A bench-mounted robot arm needs a foot that holds its first joint and its plug panel. 400 a year.

- Bench, z = 0: four M8 threads on a 184 mm circle at 45° to the front; two 6 mm pins on the same circle at the sides. Bolts go in from above, with the arm in place.
- First drive: flange 108 mm across and 22 mm thick, its front level with z = 157 mm. Eight M4 threads and a 4 mm dowel on a 98 mm circle in its back face, reached from below; the dowel is at the front, and the nearest threads are 22.5° to either side of it. Behind the flange the drive is 84 mm across and hangs, with its wiring, to about 100 mm below the top.
- The rotating link above is 136 mm across.
- Plug panel: 80 × 108 mm, upright, 110 mm behind the axis, centre at z = 66 mm, six M4 screws at ±33.5 mm across and 0 and ±47.5 mm up.
- The underside is closed by a plate 160 mm across, with four M3 screws on a 148 mm circle; it must not touch the bench.
- Loads: 176 Nm tipping, 176 Nm twisting.
- Dust and splashes.

The base is a hollow bell with a box behind it, which suits a sand casting in A356 with a core. Only the seats, holes and faces are machined.

The bell flares from 136 mm at the joint to about 213 mm at the foot, so the 184 mm bolt circle lies inside the outline. Four scoops open upward over the bolts. Each ends in an 18 mm spot face that takes a 16 mm washer and leaves 15 mm of metal to clamp. Tipping at 176 Nm puts at most about 176 / 0.184 = 960 N on the worst bolt. If the two pins took all the twist, each would carry the same.

The drive drops into a 108 mm bore and rests on a 7 mm web, which has an 86 mm hole for its body. The web is cast 1.5 mm thicker and faced from below, so the screw heads sit flat. The bell's wall and the box's roof are about 5 mm. The box's sides taper only on the outside, from 8.6 mm at the foot to 4.6 mm under the roof, and the wall that takes the panel's screws is 10 mm. The 136 mm hole in the foot supports the core and later lets a screwdriver in.

The part in FreeCAD (millimetres):

```python
"""Base."""

import math

import FreeCAD as App
import Part
from FreeCAD import Vector

SHOULDER_HEIGHT = 340
NECK_LENGTH = 183  # from a roll joint's seam to the next pitch axis
BASE_HEIGHT = SHOULDER_HEIGHT - NECK_LENGTH
LIMB_D = 136
BASE_PROFILE = ((106, 4), (97, 35), (86, 72), (75, 117), (LIMB_D / 2, BASE_HEIGHT))  # radius, height
BASE_WALL = 5
DRAFT = 1
PITCH = {2: 0.4, 2.5: 0.45, 3: 0.5, 4: 0.7, 5: 0.8, 6: 1, 8: 1.25}
CLEARANCE = {2: 2.4, 2.5: 2.9, 3: 3.4, 4: 4.5, 5: 5.5, 6: 6.6, 8: 9}
DRILL_POINT = 140
PIN_FIT = 0.02  # a dowel's hole is so much under or over its size
LEAD_IN = 0.4
BOLTS = 8  # screws in most circles of a joint; they are class 12.9, and every screw is set in sealing thread lock
HALF_STEP = 180 / BOLTS


class LARGE:  # A1 to A5
    ring_d = 108
    outer_circle = (98, 4)
    front_t = 22
    pin = (4, 8)


WEB_T, WEB_BORE, WEB_STOCK = 7, 86, 1.5  # the webs are cast so much thicker, and faced from behind for the screws' heads
FOOT_T, FOOT_BORE, FOOT_CIRCLE, FOOT_PIN = 12, 136, (184, 8), 6
SCOOP_D, SCOOP_Z, SPOT_D, SPOT_Z, FOOT_BEVEL = 22, 18, 18, 15, 2


class FLOOR:
    d = 160
    recess = 5
    circle = (148, 3)
    tap = 4


class HOUSING:
    back = 110
    width = 100
    height = 130
    corner = 10


class PANEL:
    width = 80
    height = 108
    corner = 6
    z = 66
    border = 13
    screw = 4


FLIP = App.Rotation(Vector(1, 0, 0), 180)


def turned(outline):
    """A solid of revolution about the z axis, from a half section of corners (diameter, z)."""
    points = [Vector(d / 2, 0, z) for d, z in outline]
    face = Part.Face(Part.makePolygon(points + points[:1]))
    return face.revolve(Vector(0, 0, 0), Vector(0, 0, 1), 360)


def stepped(*steps):
    """A solid core through the steps (diameter, z)."""
    return turned([(0, steps[0][1]), *steps, (0, steps[-1][1])])


def disc(d, z0, z1):
    return Part.makeCylinder(d / 2, z1 - z0, Vector(0, 0, z0))


def mouth(d, z, way):
    """The three steps of a bore's lead-in at z; the bore runs on along way."""
    return (d + 2 * LEAD_IN, z - way), (d + 2 * LEAD_IN, z), (d, z + way * LEAD_IN)


def circle(d, z, count=BOLTS, start=0, flip=False):
    """Places on a bolt circle. Their z axes point out of the work: up, or down if flipped."""
    spot = App.Placement(Vector(d / 2, 0, z), FLIP if flip else App.Rotation())
    return [App.Placement(Vector(0, 0, 0), App.Rotation(Vector(0, 0, 1), start + 360 * k / count)) * spot for k in range(count)]


def on(frame, places):
    return [frame * place for place in places]


def copies(tool, places):
    return [tool.transformed(place.toMatrix()) for place in places]


REAM_RUN_OUT = 1.6


def tap_drill(thread):
    return round(thread - PITCH[thread], 2)


def drill_depth(thread, depth):
    return depth + 2 * PITCH[thread]


def tapped(places, thread, depth):
    """Blind tapped holes, with the drill's run-out and point."""
    core, floor = tap_drill(thread), -drill_depth(thread, depth)
    tool = turned([(0, 0), (thread, 0), (thread, -depth), (core, -depth), (core, floor), (0, floor - core / 2 / math.tan(math.radians(DRILL_POINT / 2)))])
    return copies(tool, places)


def reamed(places, d, depth):
    """Blind pin holes, with the drill's run-out and point."""
    core, floor = round(d - 0.2, 1), -depth - REAM_RUN_OUT
    tool = turned([(0, 0), (d, 0), (d, -depth), (core, -depth), (core, floor), (0, floor - core / 2 / math.tan(math.radians(DRILL_POINT / 2)))])
    return copies(tool, places)


def drilled(places, d, depth):
    return copies(disc(d, -depth, 0), places)


def mount_holes(z):
    return circle(LARGE.outer_circle[0], z, start=HALF_STEP, flip=True)


def seat_pin(z):
    return circle(LARGE.outer_circle[0], z, 1)


def eased(places, d, depth):
    """Dowel holes with a lead-in."""
    return copies(stepped(*mouth(d, 0, -1)[1:], (d, -depth)), places)


def carrier_seat(at, bore, web_t, faced):
    """The seat of an arm cartridge's front ring, the bore through the web behind it, and the web's back, faced to a diameter."""
    d, t = LARGE.ring_d, LARGE.front_t
    seat = stepped(*mouth(d, 0, -1), (d, -t), (bore, -t), (bore, -t - web_t), (faced, -t - web_t), (faced, -t - web_t - WEB_STOCK - 1))
    return seat.transformed(at.toMatrix())


def cone(d, z0, z1, way):
    """A scoop or the boss round it, with its draft."""
    return Part.makeCone(d / 2, d / 2 + way * (z1 - z0) * math.tan(math.radians(DRAFT)), z1 - z0, Vector(0, 0, z0))


BASE_SEAT = App.Placement(Vector(0, 0, BASE_HEIGHT), App.Rotation())
PANEL_AT = App.Placement(Vector(-HOUSING.back, 0, PANEL.z), App.Rotation(Vector(0, -1, 0), Vector(0, 0, 1), Vector(-1, 0, 0), "ZXY"))
PANEL_SCREWS = [(x * (PANEL.width - PANEL.border) / 2, y * (PANEL.height - PANEL.border) / 2) for x in (-1, 1) for y in (-1, 0, 1)]
PANEL_FLANGE, PANEL_TAP, FOOT_PIN_DEPTH = 10, 6.5, 7


def flare(wall):
    """The base's bell, or the room inside it."""
    points = [Vector(r - wall, 0, z) for r, z in BASE_PROFILE]
    side = Part.BSplineCurve()
    side.interpolate(points)
    rest = Part.makePolygon([points[-1], Vector(0, 0, BASE_HEIGHT), Vector(0, 0, 0), Vector(BASE_PROFILE[0][0] - wall + 0.5, 0, 0), points[0]])
    face = Part.Face(Part.Wire([side.toShape()] + rest.Edges))
    return face.revolve(Vector(0, 0, 0), Vector(0, 0, 1), 360)


def foot_holes(z):
    return circle(FOOT_CIRCLE[0], z, 4, 45)


def rounded_rectangle(width, height, radius):
    """A wire in the XY plane, centred on the origin."""
    x, y = width / 2 - radius, height / 2 - radius
    centres = [Vector(x, y, 0), Vector(-x, y, 0), Vector(-x, -y, 0), Vector(x, -y, 0)]
    arcs = [Part.makeCircle(radius, centre, Vector(0, 0, 1), 90 * k, 90 * k + 90) for k, centre in enumerate(centres)]
    edges = []
    for k, arc in enumerate(arcs):
        following = arcs[(k + 1) % 4]
        edges += [arc, Part.makeLine(arc.Vertexes[-1].Point, following.Vertexes[0].Point)]
    return Part.Wire(edges)


def housing_plan(inside=0, z=0):
    plan = rounded_rectangle(HOUSING.back - 5 - 2 * inside, HOUSING.width + 8 - 2 * inside, HOUSING.corner + 5 - inside)
    return plan.translated(Vector(-HOUSING.back / 2 - 10, 0, z))


def housing_block(inside, height, taper):
    """The housing's plan, drawn up with a taper."""
    top = inside + height * math.tan(math.radians(taper))
    return Part.makeLoft([housing_plan(inside), housing_plan(top, height)], True, True)


SOLE_D = 2 * (BASE_PROFILE[0][0] + 0.5 - FOOT_BEVEL)


def foot_bevel():
    """What is cut off round the edge of the foot."""
    high = 2 * FOOT_BEVEL
    waste = Part.makeBox(600, 600, high, Vector(-300, -300, 0))
    waste = waste.cut(Part.makeCone(SOLE_D / 2, SOLE_D / 2 + high, high))
    return waste.cut(housing_block(FOOT_BEVEL, high, -45))


def base_outside():
    """The bell with the connector housing behind it and the four scoops for the bolts."""
    outside = flare(0).fuse(housing_block(0, HOUSING.height, 2)).removeSplitter()
    return outside.cut(copies(cone(SCOOP_D, 0, BASE_HEIGHT, 1.5), foot_holes(SCOOP_Z)))


def base_room():
    top = BASE_HEIGHT - LARGE.front_t - WEB_T - WEB_STOCK
    window = PANEL.width - 2 * PANEL.border, PANEL.height - 2 * PANEL.border
    room = flare(BASE_WALL).common(disc(300, FOOT_T, top))
    length, width = HOUSING.back - 2 * PANEL_FLANGE, HOUSING.width - 2 * BASE_WALL
    corner = Vector(-HOUSING.back / 2 - length / 2, -width / 2, FOOT_T)
    room = room.fuse(Part.makeBox(length, width, HOUSING.height - FOOT_T - BASE_WALL, corner)).removeSplitter()
    room = room.cut(copies(cone(SCOOP_D + 2 * BASE_WALL, 0, BASE_HEIGHT, 1.5), foot_holes(0)))
    opening = Part.Face(rounded_rectangle(*window, PANEL.corner)).translated(Vector(0, 0, 12))
    opening = opening.extrude(Vector(0, 0, -PANEL_FLANGE - 13)).transformed(PANEL_AT.toMatrix())
    room = room.fuse(opening).removeSplitter()
    return room.fuse(disc(FOOT_BORE, -5, FOOT_T + 1)).removeSplitter()


def floor_holes(z):
    return circle(FLOOR.circle[0], z, 4, flip=True)


def pin_holes():
    return circle(FOOT_CIRCLE[0], 0, 2, 90, flip=True)


back = LARGE.front_t + WEB_T
base = base_outside()
base = base.cut(Part.makeBox(50, 600, 600, Vector(-HOUSING.back - 50, -300, PANEL.z - 300)))
base = base.cut(foot_bevel())
base = base.cut(base_room())
base = base.cut(carrier_seat(BASE_SEAT, WEB_BORE, WEB_T, LARGE.ring_d))
base = base.cut(disc(FLOOR.d + 1, 0, FLOOR.recess)).removeSplitter()
base = base.cut(drilled(on(BASE_SEAT, mount_holes(-back)), CLEARANCE[LARGE.outer_circle[1]], WEB_T))
base = base.cut(eased(on(BASE_SEAT, seat_pin(-LARGE.front_t)), LARGE.pin[0] + PIN_FIT, WEB_T))
base = base.cut(drilled(foot_holes(SCOOP_Z), CLEARANCE[FOOT_CIRCLE[1]], SCOOP_Z))
base = base.cut(drilled(foot_holes(SCOOP_Z), SPOT_D, SCOOP_Z - SPOT_Z))
base = base.cut(reamed(pin_holes(), FOOT_PIN, FOOT_PIN_DEPTH))
base = base.cut(tapped(floor_holes(FLOOR.recess), FLOOR.circle[1], FLOOR.tap))
base = base.cut(tapped([PANEL_AT * App.Placement(Vector(x, y, 0), App.Rotation()) for x, y in PANEL_SCREWS], PANEL.screw, PANEL_TAP))

result = base.removeSplitter()
Part.show(result)
```
